Inside the upper arm of an automaton's flipper, this member carries the load while a wooden sleeve hides it. A push wire lifts it from below. 800 a year, for left and right arms alike.

Datum: the lift pin's axis; x out along the arm, z up.
- Lift pin: Ø2.025, in a fork 1.7 mm wide whose root is 2.7 mm from the axis
- Elbow pin: Ø2 dowel at (30, 3), which must not turn in this piece
- Sleeve: covers x = 10.5 to 34.3, with a cavity up to z = 5.2; its M1.6 screw is at (13.5, 3)
- Wire: 1 mm, hooked at 1.8 mm bend radius through this piece at (18.5, −4.4)
- Load: 7 N up at the wire, held down at the two pins when a hand stops the flipper; the wire can pull down harder near the end of its stroke

All the pivots are parallel, so the core can be a flat plate. The fork sets it at 1.6 mm, with 0.1 mm of play. Half-hard brass C260 is laser-cut, and the same piece turned over serves the other side.

The inner end is round, 2.3 mm in radius, so it clears the fork's root by 0.4 mm at any angle. From there the plate becomes a 4 mm strip along z = 3, which fits under the sleeve's roof. A lobe drops from it to the wire's hole, Ø2 for a 1 mm wire, so that the bent hook can thread through and swivel.

The lift eye is reamed Ø2.1 to run on its pin. The elbow seat is reamed Ø2 to grip the dowel, and the sleeve's hole is tapped M1.6. With the flipper held, the core is a beam between its two pins. The worst section is just short of the lobe, on the lift pin's side: 7 × 11.5/30 × 14.7 mm is 39 N·mm over 4.3 mm³, or 9 MPa, which leaves room for the harder pull.

CAD program (OpenSCAD, mm):

```openscad
// Arm core, drawn flat from the lift pin's axis: y here is the brief's z, and the thickness runs along z.

$fn = 96;

M16 = 1.6;
PIN_SEAT = 2;
PIN_EYE = 2.1;
ELBOW = [30, 3];
SLEEVE_SCREW_X = 13.5;
HOOK = [18.5, -4.4];
CORE_T = 1.6;
CORE_W = 4;
CORE_R = 2.3;
HOOK_HOLE = 2;
SLEEVE_X = [10.5, 34.3];

eps = 0.01;

// A flat strip with round ends through points.
module strip(points, width) {
    for (i = [0 : len(points) - 2])
        hull()
            for (at = [points[i], points[i + 1]])
                translate(at) circle(d = width);
}

// The outline that wraps two circles, each [[x, y], radius].
module lever(ends) {
    hull()
        for (end = ends)
            translate(end[0]) circle(r = end[1]);
}

module core_outline() {
    lever([[[0, 0], CORE_R], [[SLEEVE_X[0], ELBOW[1]], CORE_W / 2]]);
    strip([[SLEEVE_X[0], ELBOW[1]], ELBOW], CORE_W);
    lever([[[HOOK[0], ELBOW[1] - 2], CORE_W - 0.2], [HOOK, HOOK_HOLE / 2 + 1.1]]);
}

thickness = CORE_T;
holes = [
    [[0, 0], PIN_EYE],
    [[SLEEVE_SCREW_X, ELBOW[1]], M16],
    [ELBOW, PIN_SEAT],
    [HOOK, HOOK_HOLE]
];

difference() {
    linear_extrude(height = thickness) core_outline();
    for (hole = holes)
        translate([hole[0][0], hole[0][1], -eps])
            cylinder(d = hole[1], h = thickness + 2 * eps);
}
```
